Fourteen ball joints on each robot's suspension and steering are screwed to 6 mm steel plates, and each needs a threaded seat welded into its plate. That is 280 seats a year.

Datum is the ball's centre. The ball is 16 mm wide, bored 12 mm, with flat end faces 15.4 mm across; one of them bears on the seat. The plate's near face lies 19 mm from the datum, and its hole is 18.2 mm. An M12 x 30 screw comes through the ball into the seat.

The ball's housing tilts by 8.5° each way. The part of it nearest the seat is a retaining ring, about 21 mm inside, whose face is 7.2 mm from the datum. It must never touch.

Worst load is 1.6 kN sideways at the ball's centre. The joints run in mud, and the plates are painted after welding.

Ball and plate leave 11 mm between them, so the boss stands 11 mm above the plate. An 18 mm spigot fills the plate's thickness and centres the boss for welding, and a 22 mm collar sits on the face. With 17 mm of length, the screw's 14 mm beyond the ball all finds thread.

A straight 22 mm boss would strike the retaining ring when the joint tilts. The last 4 mm therefore taper to 17 mm, which clears the ring and still covers the ball's flat face.

The tip is the weakest section, 17 mm round a 12 mm thread: 1,600 N x 8 mm / 362 mm³ = 35 MPa. Plain S235 carries that easily and welds to the plate without preheating.

It is turned and drilled from round bar. The thread is tapped after welding, so heat and spatter can't spoil it.

The part in OpenSCAD (millimetres):

```openscad
// Ball boss. z = 0 is the plate's near face; the ball's centre lies at z = 19.

$fn = 96;

LEAD_IN = 0.5;
KNUCKLE_T = 6;
BOSS_D = 22;
BOSS_SPIGOT = 18;
BOSS_HEIGHT = 11;

// The half section of a round piece, from [diameter, z].
module section(corners) {
    polygon([for (c = corners) [c[0] / 2, c[1]]]);
}

height = BOSS_HEIGHT;

rotate_extrude()
    section([
        [12, -KNUCKLE_T],
        [BOSS_SPIGOT - 2 * LEAD_IN, -KNUCKLE_T],
        [BOSS_SPIGOT, LEAD_IN - KNUCKLE_T],
        [BOSS_SPIGOT, 0],
        [BOSS_D, 0],
        [BOSS_D, height - 4],
        [BOSS_D - 5, height],
        [12, height]
    ]);
```
